A robot's cast aluminium forearm is clamped to a steel reducer by a tight cluster of screws. This part lies between their heads and the aluminium.

- Screws: twelve M10, grade 12.9, tightened to about 48 kN each. Their heads are 16 mm across.
- Pattern from the centre: nine at radius 60, in three groups 120° apart, 18° between neighbours; three at radius 40, in line with each group's middle.
- Seat: a flat milled floor, 142 mm across, at the bottom of a pocket.
- The aluminium yields at about 170 MPa, and its holes are 11 mm.
- The joint passes 4 kNm at peak, mostly by friction, so the preload must last.
- The pocket is open to dust and water.
- 400 a year.

Without help, each head would press on 106 mm² and load the aluminium with 48,000 / 106 = 450 MPa, far above its yield. The screws would sink in and the preload would fade.

One flat ring under all twelve heads spreads the force. Through 6 mm of thickness it widens at 45° from 16 to 28 mm round each screw. Allowing for neighbours that overlap, the aluminium sees about 125 MPa. The ring itself still meets the full 450 MPa under the heads, which would dent mild steel, so it is 450 HB wear plate.

It is laser-cut with 11 mm holes and needs no machining. The outside is 140 mm, 1 mm clear of the floor's edge all round. The 52 mm bore leaves 6 mm of steel inside the inner heads. It is painted against the wet, but its seat and the faces under the heads stay bare, since paint would creep and loosen the screws.

CAD program (FreeCAD, mm):

```python
"""Thrust ring."""

import FreeCAD as App
import Part
from FreeCAD import Vector

CLEARANCE = {3: 3.4, 4: 4.5, 5: 5.5, 6: 6.6, 8: 9, 10: 11, 12: 13.5, 16: 17.5, 20: 22, 24: 25}


def turn(angle):
    return App.Rotation(Vector(0, 0, 1), angle)


def ring_of(count, r, start=0):
    return [turn(start + k * 360 / count).multVec(Vector(r, 0, 0)) for k in range(count)]


R4 = dict(out_circle=60, out_count=3, out_step=18, out_m=10, inner_circle=40)


def output_circle(r):
    outer = [turn(60 + 120 * post + r["out_step"] * (k - (r["out_count"] - 1) / 2)).multVec(Vector(r["out_circle"], 0, 0))
             for post in range(3) for k in range(r["out_count"])]
    return outer + ring_of(3, r["inner_circle"], 60)


THRUST_RING_R, THRUST_RING_BORE, THRUST_RING_T = 70, 52, 6  # spreads the screws' preload over the aluminium

ring = Part.makeCylinder(THRUST_RING_R, THRUST_RING_T)
holes = [Part.makeCylinder(THRUST_RING_BORE / 2, THRUST_RING_T + 2, Vector(0, 0, -1))]
for p in output_circle(R4):
    holes.append(Part.makeCylinder(CLEARANCE[R4["out_m"]] / 2, THRUST_RING_T + 2, p - Vector(0, 0, 1)))

result = ring.cut(holes)
Part.show(result)
```
